A GPS module rides behind a quadcopter's tail and should face the sky when the craft flies about 25° nose down; design the holder for it, 50 a year, in a shop that prints no rubber. The module is a stack: an 18 mm square antenna 4 mm thick on top, a 20 mm square board of 0.8 mm, and a 16 mm square can below, 6.5 mm in all, with wires leaving forward. The holder hangs between two ears 24.6 mm apart and 5.2 mm thick, on M2 x 10 screws from outside along one cross axis, with the tail block's rear face 8.4 mm ahead of that axis. When no battery is fitted, a 16 mm wide plug folds up beneath, to 2.5 mm below the axis.

The module slides into a stepped pocket from the front, so the antenna's face stays uncovered and the board's edges are held in grooves. A soft holder could simply grip it; a rigid one needs a latch.

That latch is a tongue cut from the 1.7 mm floor, 7 mm wide, with a square 1 mm barb in front of the can. Bending it down 1 mm over 15 mm strains it by 1.5 x 1.7 x 1 / 15.1² = 1.1%, which PA12 takes. A ramp on the barb lets a fingernail release it.

Two lugs reach down to the screw axis. Pockets inside them keep the locknuts from turning and leave 1.9 mm of lug for the screws to clamp, which also holds the tilt. The holder is 24.4 mm wide, which leaves 0.1 mm at each ear: sintered parts vary by about 0.2 mm, so at the full 24.6 mm of the gap some would have to be forced in. The screws pull this play shut, and a file eases any holders that still bind. Between the lugs a relief 17 mm wide is cut level for a holder tilted 25° aft, and the plug folds into it.

It is sintered lying flat, so the layers run along the tongue.

The part in CadQuery (millimetres):

```python
"""GPS mount, drawn untilted: x points aft, and the origin is the middle of the antenna's face.

PIVOT_X, PIVOT_Z, GPS_AT and FOLD_Z count in the craft's level axes, where the tail block's rear face is at x = 80.
"""

import math

import cadquery as cq

M2_CLEAR = 2.4
LOCKNUT_M2 = (4, 1.6, 2.2)  # across flats, hexagon, overall
WINDOW_W = 24.6  # between the ears
MOUNT_W = WINDOW_W - 0.2  # sintered parts vary, so it has 0.1 of play at each ear
PIVOT_X = 88.4
PIVOT_Z = 8.9
GPS_AT, GPS_TILT = (97.5, 17.1), 25
PATCH, PATCH_T = 18, 4
GPS_BOARD, GPS_BOARD_T, GPS_T = 20, 0.8, 6.5
MOUNT_X, MOUNT_T, MOUNT_PLAY = (-12.5, 12.2), 8.2, 0.2
GPS_CAN = 16  # the screening can under its board
MOUNT_NOSE = (3.2, 3.6)  # the side walls fall away toward the block
FOLD_W, FOLD_Z = 17, 6.8  # with no battery fitted, its plug folds up into this relief
TONGUE_ROOT, TONGUE_W, TONGUE_SLIT, MOUNT_BARB = 7, 7, 0.8, 1
LUG_R, LUG_T, LUG_GRIP = 3.6, (MOUNT_W - FOLD_W) / 2, 1.9
HANGING = (True, True, False)  # boxes stand on a workplane at their underside


def rounded_outline(corners):
    """A sketch through counterclockwise corners (x, y, radius)."""
    points = [(x, y) for x, y, _ in corners]
    sketch = cq.Sketch().polygon([*points, points[0]])
    for x, y, radius in corners:
        if radius:
            sketch = sketch.vertices(cq.selectors.NearestToPointSelector((x, y, 0))).fillet(radius).reset()
    return sketch


GPS_PLANE = cq.Location((GPS_AT[0], 0, GPS_AT[1]), (0, 1, 0), GPS_TILT)

pivot_x, _, pivot_z = (GPS_PLANE.inverse * cq.Location((PIVOT_X, 0, PIVOT_Z))).toTuple()[0]
back, length = sum(MOUNT_X) / 2, MOUNT_X[1] - MOUNT_X[0]
keel = rounded_outline([
    (MOUNT_X[0] + 1.5, 1 - MOUNT_T, 0),
    (MOUNT_X[0] + 1.5, -MOUNT_T, 0),
    (pivot_x - LUG_R + 0.8, pivot_z - LUG_R, LUG_R),
    (pivot_x + LUG_R - 0.8, pivot_z - LUG_R, LUG_R),
    (pivot_x + LUG_R + 1.2, -MOUNT_T - 1, 2.5),
    (pivot_x + 11, -MOUNT_T, 0),
    (pivot_x + 11, 1 - MOUNT_T, 0),
])
nose = rounded_outline([
    (MOUNT_X[0] - 1, 1, 0),
    (MOUNT_X[0] - 1, -MOUNT_NOSE[1], 0),
    (MOUNT_X[0], -MOUNT_NOSE[1], 0),
    (MOUNT_X[0] + MOUNT_NOSE[0], 0, 2),
    (MOUNT_X[0] + MOUNT_NOSE[0] + 3, 0, 0),
    (MOUNT_X[0] + MOUNT_NOSE[0] + 3, 1, 0),
])

mount = (
    cq.Workplane("XY", origin=(back, 0, -MOUNT_T))
    .box(length, MOUNT_W, MOUNT_T, centered=HANGING)
    .edges("|Y and >X and <Z").fillet(3)
    .faces(">Z").edges("not <X").chamfer(1)
)
lug = cq.Workplane("XZ").workplane(offset=MOUNT_W / 2 - LUG_T).placeSketch(keel).extrude(LUG_T)
mount = mount.union(lug).union(lug.mirror("XZ"))
mount = mount.cut(cq.Workplane("XZ").placeSketch(nose).extrude(WINDOW_W, both=True))

for width, top, bottom in (
    (PATCH, 0, PATCH_T),
    (GPS_BOARD, PATCH_T - MOUNT_PLAY, PATCH_T + GPS_BOARD_T + MOUNT_PLAY),
    (GPS_CAN, PATCH_T, GPS_T),
):
    # patch, board and can slide in from the front
    side = width / 2 + MOUNT_PLAY
    wall = [(side if top else width / 2, side), (-GPS_BOARD / 2, side), (MOUNT_X[0], side + 0.4)]
    pocket = (
        cq.Workplane("XY")
        .workplane(offset=-top)
        .polyline([*wall, *[(x, -y) for x, y in wall[::-1]]])
        .close()
        .extrude(top - bottom)
    )
    mount = mount.cut(pocket)

fold = (
    cq.Workplane(cq.Plane(GPS_PLANE.inverse * cq.Location((GPS_AT[0], 0, FOLD_Z))))
    .workplane(offset=-MOUNT_T)
    .box(2 * length, FOLD_W, MOUNT_T, centered=HANGING)
)
slits = (
    cq.Workplane("XY", origin=(TONGUE_ROOT - length / 2, 0, -MOUNT_T))
    .rarray(1, TONGUE_W + TONGUE_SLIT, 1, 2)
    .box(length, TONGUE_SLIT, MOUNT_T - GPS_T, centered=HANGING)
)
mount = mount.cut(fold).cut(slits)

# the tongue's square barb rises in front of the can; a fingernail on its ramp lets go
catch = -GPS_CAN / 2 - MOUNT_PLAY / 2
barb = (
    cq.Workplane("XZ")
    .polyline([
        (MOUNT_X[0], -GPS_T),
        (catch, -GPS_T),
        (catch, MOUNT_BARB - GPS_T),
        (catch - 1, MOUNT_BARB - GPS_T),
    ])
    .close()
    .extrude(TONGUE_W / 2, both=True)
)
mount = mount.union(barb)

pivot = cq.Workplane("XZ", origin=(pivot_x, 0, pivot_z)).circle(M2_CLEAR / 2).extrude(MOUNT_W, both=True)
# pockets that hold the locknuts
locknuts = (
    cq.Workplane("XZ", origin=(pivot_x, 0, pivot_z))
    .polygon(6, (LOCKNUT_M2[0] + 0.2) / math.cos(math.pi / 6))
    .extrude(MOUNT_W / 2 - LUG_GRIP, both=True)
)
mount = mount.cut(pivot).cut(locknuts)

result = mount
```
